This shell encloses the steam space round the chamber of a horizontal autoclave.

- The chamber is 406 mm outside. The shell runs from the back face of the front ring, the datum, to a closing ring 926 mm behind it, and is welded to both.
- Insulation comes as rigid pipe sections of 457 mm bore and must fit closely over it.
- Tubes are welded in radially after the shell is in place. Five are 22.2 mm across with 2.3 mm walls: left side at 33, 173 and 463 mm; bottom at 43 mm; top at 537 mm. Those at 33, 43 and 463 mm go on across the steam space into the chamber.
- Two are 33.7 mm across with 3.2 mm walls: top at 53 mm, bottom at 333 mm.
- Steam inside is at 1.2 bar. The shell must bear 1.8 bar without yielding.
- It touches steam and condensate, never the load.
- 120 a year.

The insulation fixes the outside at 456 mm, which leaves 1 mm to fit the sections. That puts a 22 mm steam gap round the chamber.

Strength doesn't set the wall. At 1.8 bar a 3.04 mm wall sees 0.18 x 226.5 / 3.04 = 13 MPa. I choose that sheet because it is close to the tubes' 2.3 and 3.2 mm walls, so the weld heats both sides alike. Stainless 304 is enough, as only steam and condensate reach it.

The sheet is laser cut with its seven holes, rolled and seam welded, which needs no tooling at 120 a year. The seam lies on the right-hand side, the only quarter without a tube.

Holes are 0.3 mm larger than their tubes: 22.5 and 34.0 mm. The tubes can then be pushed in from outside once the shell has been slid over the chamber, and the gap is still small enough to weld.

CAD program (CadQuery, mm):

```python
"""Jacket. z runs back from the front ring's back face; seen from the front, x points right and y down, so angle 90 is the bottom."""

from math import cos, radians, sin
import cadquery as cq

WALL = 3.04
PLATE_19 = 19.05
SKIM = 0.5
RING_T = PLATE_19 - SKIM
FACE_Y = 8  # front face of the front ring; y counts from 26.55 in front of the ring's back face
JACKET_D, JACKET_L = 456, 926
RING_Y = FACE_Y + RING_T  # back of the front ring
CHAMBER_PORTS = {"gauge": (60, 180), "safety": (490, 180), "drain": (70, 90)}  # y, angle
JACKET_PORTS = {"gauge": (200, 180), "fork": (564, 270)}
STEAM_PORTS = {"valve": (80, 270), "riser": (360, 90)}
STUB, STEAM_STUB, STUB_PLAY = (22.225, 2.3), (33.7, 3.2), 0.3  # diameter and wall of the tubes welded into the shells


def radial(r, angle, z):
    """A workplane at radius r, facing outward, with x round the cylinder."""
    c, s = cos(radians(angle)), sin(radians(angle))
    return cq.Workplane(cq.Plane(origin=(r * c, r * s, z), xDir=(-s, c, 0), normal=(c, s, 0)))


def stub_holes(table, start, stub, play=STUB_PLAY):
    return [(y - start, angle, stub[0] + play) for y, angle in table.values()]


JACKET_HOLES = [hole for table, stub in ((CHAMBER_PORTS, STUB), (JACKET_PORTS, STUB), (STEAM_PORTS, STEAM_STUB))
                for hole in stub_holes(table, RING_Y, stub)]
d = JACKET_D
t = WALL
length = JACKET_L
holes = JACKET_HOLES

piece = cq.Workplane("XY").circle(d / 2).circle(d / 2 - t).extrude(length)
for z, angle, hole in holes:
    piece = piece.cut(radial(d / 2 - t - 3, angle, z).circle(hole / 2).extrude(t + 4))

result = piece
```
